- Closes the left end of an open shelf behind its framed back, and helps to carry the drawer case above.
- Stands between two boards 274 mm apart. Datum: rear edge of the boards, and the cabinet's left side, with which it lies flush.
- The framed back's rear face is 137 mm forward of the datum.
- Both boards have a mortise 28 mm wide and 6 mm deep, from 8 to 105 mm forward, with 4 mm corner radii.
- One 8 mm dowel comes through each board, 60 mm forward and 17 mm in from the left side. It stands 20 mm out of the board.
- Load: up to about 400 N downward.
- Seen from the side; indoor humidity 30 to 75 %.
- 100 a year.

This is a short post as much as a panel, so the grain runs upright: the 274 mm between shoulders then hardly changes with the seasons. Oak 28 mm thick fills the mortises, and 400 N over 28 x 137 mm is only 0.1 MPa.

The board is sawn square and routed at both ends to leave a tongue 6 mm long. The tongue runs from 16 to 97 mm forward, 8 mm short of the mortise at each end, so the cutter's round corners stay clear and the shoulders hide the mortise.

An 8 mm hole in each end takes the dowel. It goes 27 mm deep from the tongue's end, which is 21 mm past the shoulder and leaves 1 mm beyond the dowel for glue.

CAD program (FreeCAD, mm):

```python
"""Upper stand end."""

import FreeCAD as App
import Part
from FreeCAD import Vector

BOARD = 20
CUPBOARD_SIDE = 28
LEG_H = 274
HOUSING = 6
SHOULDER = 16
CORNER = 4
FRONT_SHOULDER = 40  # the tenons start this far behind the front edge
DOWEL_D, DOWEL_L, DOWEL_X, DOWEL_Y = 8, 60, 17, -60  # dowels tie the sides through the boards
STAND_BACK = 137

front, rear = FRONT_SHOULDER - STAND_BACK, -SHOULDER

# The side: x runs from -STAND_BACK at the front to 0 at the rear edge, y up from the lower shoulder,
# z in from the cabinet's left side; it has a shouldered tenon below and above.
outline = Part.makePolygon([
    Vector(-STAND_BACK, 0, 0), Vector(front, 0, 0), Vector(front, -HOUSING, 0),
    Vector(rear, -HOUSING, 0), Vector(rear, 0, 0), Vector(0, 0, 0),
    Vector(0, LEG_H, 0), Vector(rear, LEG_H, 0), Vector(rear, LEG_H + HOUSING, 0),
    Vector(front, LEG_H + HOUSING, 0), Vector(front, LEG_H, 0), Vector(-STAND_BACK, LEG_H, 0),
    Vector(-STAND_BACK, 0, 0),
])
end = Part.Face(outline).extrude(Vector(0, 0, CUPBOARD_SIDE))

# Rounded inner corners where the tenons meet their shoulders
corners = []
for edge in end.Edges:
    mid = edge.CenterOfMass
    upright = 1 < mid.z < CUPBOARD_SIDE - 1
    if upright and front - 1 < mid.x < rear + 1 and -1 < mid.y < LEG_H + 1:
        corners.append(edge)
end = end.makeFillet(CORNER, corners)

# Holes in the ends of the side, for the dowels that meet it
depth = (DOWEL_L - BOARD) / 2 + HOUSING + 1
for y, way in ((-HOUSING, 1), (LEG_H + HOUSING, -1)):
    hole = Part.makeCylinder(DOWEL_D / 2, depth, Vector(DOWEL_Y, y, DOWEL_X), Vector(0, way, 0))
    end = end.cut(hole)

result = end
Part.show(result)
```
